On top of a servo motor's frame, the winding's wires join a round power lead that leaves toward the rear. This part houses that turn. Measure from its front edge, backwards, and up from its seat.

- Four 1.8 mm wires rise through a bushed hole, centred 8 mm back; the bush's rim is 9.6 mm across.
- The lead, 6 mm thick, is gripped by a rubber bush 11 mm long for an 8 mm hole. Its 10 mm flange, 1.5 mm thick, sits inside.
- Four M3 cap screws, heads 5.5 mm across, at 3.5 and 16 mm back, each 10.5 mm off centre. A thin gasket lies underneath.
- The motor's end plate begins at 20 mm; beyond it, a hood stands 8.5 mm to one side of the centreline.
- 220 V inside, IP54, 40 °C air on a warm motor. 3,000 a year.

The part must insulate, stay stiff on a warm frame and turn a lead through a right angle in little space. Glass-filled nylon, moulded in one piece, does all three.

The body is 19.5 x 28 mm and 16.5 mm high, which stops it 0.5 mm short of the end plate. Its room is 10.5 mm wide, just enough for the bush's flange. The four corners are scooped down to a 2 mm foot, so short screws reach the frame and a key comes straight from above. A narrow cross pocket hollows the thick plastic left between the scoops, which would otherwise sink.

A round nose runs 10.5 mm on past the body, 9.5 mm above the seat, and supports the rubber bush over its length. It tapers from 13 to 11 mm and passes the hood beside it with about 2 mm to spare.

The mould opens upward, with 1 degree of draft on the walls. The nose and its 8 mm hole lie across that direction, so they need one slide.

The model, in CadQuery:

```python
"""Power outlet. X runs along the motor from the outlet's front face, Z up from the frame."""

import math
import cadquery as cq

WALL_DRAFT = 1
CLEARANCE = {2: 2.4, 3: 3.4, 4: 4.5, 5: 5.5, 6: 6.6}
OUTLET_Z, OUTLET_W, OUTLET_H, OUTLET_FOOT_T = (248, 267.5), 28, 16.5, 2
OUTLET_NOSE_D, OUTLET_NOSE_END, LEAD_RISE = (13, 11), 278, 9.5
OUTLET_SCREW_X, OUTLET_SCREW_INSET, OUTLET_SCALLOP_R = 10.5, 3.5, 3.5
OUTLET_ROOM_W = 10.5
CAP_WALL = 2
BUSH_D = 8
OUTLET_SCREWS = [(x, z) for x in (-OUTLET_SCREW_X, OUTLET_SCREW_X) for z in (OUTLET_Z[0] + OUTLET_SCREW_INSET, OUTLET_Z[1] - OUTLET_SCREW_INSET)]

OUTLET_L = OUTLET_Z[1] - OUTLET_Z[0]
OUTLET_HOLES = [(z - OUTLET_Z[0], x) for x, z in OUTLET_SCREWS]


def rounded(length, width, radius, points=((OUTLET_L / 2, 0),)):
    """A sketch of rounded rectangles centred on the points."""
    return cq.Sketch().push(list(points)).rect(length, width).reset().vertices().fillet(radius)


def outlet_room():
    height = OUTLET_H - CAP_WALL + 0.3
    room = cq.Workplane("XY").placeSketch(rounded(OUTLET_L - 2 * CAP_WALL, OUTLET_ROOM_W, 0.5)).extrude(height, taper=WALL_DRAFT)
    slot = cq.Workplane("XY").placeSketch(rounded(2.5, OUTLET_W - 2 * CAP_WALL, 0.8)).extrude(height, taper=WALL_DRAFT)
    return room.union(slot)


def outlet_pin():
    return cq.Workplane(obj=cq.Solid.makeCone(
        BUSH_D / 2, BUSH_D / 2 + 0.15, OUTLET_NOSE_END - OUTLET_Z[1] + 4,
        cq.Vector(OUTLET_L - CAP_WALL - 1, 0, LEAD_RISE), cq.Vector(1, 0, 0)))


outlet = (
    cq.Workplane("XY")
    .placeSketch(rounded(OUTLET_L, OUTLET_W, 2))
    .extrude(OUTLET_H, taper=WALL_DRAFT)
    .faces(">Z").edges().fillet(1.2)
)

scallops = (
    cq.Workplane(cq.Plane((0, 0, OUTLET_H), (1, 0, 0), (0, 0, -1)))
    .placeSketch(rounded(
        2 * OUTLET_SCALLOP_R + 4, 2 * OUTLET_SCALLOP_R + 4, OUTLET_SCALLOP_R,
        [(x + math.copysign(2, x - OUTLET_L / 2), y + math.copysign(2, y)) for x, y in OUTLET_HOLES]))
    .extrude(OUTLET_H - OUTLET_FOOT_T, taper=WALL_DRAFT)
)

nose = cq.Workplane(obj=cq.Solid.makeCone(
    OUTLET_NOSE_D[0] / 2, OUTLET_NOSE_D[1] / 2, OUTLET_NOSE_END - OUTLET_Z[1] + 1,
    cq.Vector(OUTLET_L - 1, 0, LEAD_RISE), cq.Vector(1, 0, 0)))

holes = cq.Workplane("XY").pushPoints(OUTLET_HOLES).circle(CLEARANCE[3] / 2).extrude(OUTLET_FOOT_T)

result = outlet.cut(scallops).union(nose).cut(outlet_room()).cut(outlet_pin()).cut(holes)
```
